- When a drawbar is pushed into a tractor's hitch, this part guides the eye and stops it where the pin can drop through.
- Datum: pin axis at coupling height, x forward, mm.
- Pin: 20 diameter, with a 4 chamfer at its tip.
- Drawbar eye: outside radius 30, 15 thick. Its neck is 30 wide and blends into the eye with 20 radii.
- Once coupled, the drawbar swings 65° to each side of straight back.
- The hitch bracket's flat rear face is at x = 102; the part is welded to it.
- Ears above and below leave 14 free on each side of the middle plane.
- Load: the bump of a 100 kg trailer pushed in by hand. The pin takes the pull.
- Wet floors, dirt. One per tractor, 30 tractors a year.

The shape is all in plan view, so this is a flat plate: 10 mm S235, laser-cut, tumbled, and zinc plated after welding. It fits in the 28 mm between the ears and meets the eye near the middle of its thickness.

A round seat of 31 mm radius about the pin axis stops the 30 mm eye within 1 mm of true. The pin's 4 mm chamfer covers that error.

From the seat, straight flanks leave at a tangent and open to 68.7 mm at the mouth, so an eye that arrives off centre slides in. The lips end at x = 5. With the drawbar at 65° its neck passes them with about 3 mm to spare.

The plate runs forward to the bracket at x = 102 at a constant width of 78.7 mm, so a bump goes straight into the weld there.

CAD program (FreeCAD, mm):

```python
"""Hitch throat. A funnel that ends in the eye's own round; the pin lies at the origin."""

import math
import FreeCAD as App
import Part
from FreeCAD import Vector

PLATE = 8
EYE_R = 30
JAW_THICK = 10
THROAT_R = EYE_R + 1
HITCH_LIP = 5
THROAT_FLARE = 55
WALL_X = 110
BACK_X = WALL_X - PLATE


def sin(degrees):
    return math.sin(math.radians(degrees))


def cos(degrees):
    return math.cos(math.radians(degrees))


start = (THROAT_R * cos(THROAT_FLARE), THROAT_R * sin(THROAT_FLARE))
mouth = (THROAT_R - HITCH_LIP * cos(THROAT_FLARE)) / sin(THROAT_FLARE)
side = [start, (HITCH_LIP, mouth), (HITCH_LIP, mouth + 5), (BACK_X, mouth + 5)]
outline = side + [(x, -y) for x, y in side[::-1]]
points = [Vector(x, y, -JAW_THICK / 2) for x, y in outline]
eye = Part.Arc(points[-1], Vector(THROAT_R, 0, -JAW_THICK / 2), points[0])
profile = Part.Wire(Part.makePolygon(points).Edges + [eye.toShape()])
throat = Part.Face(profile).extrude(Vector(0, 0, JAW_THICK))

result = throat
Part.show(result)
```
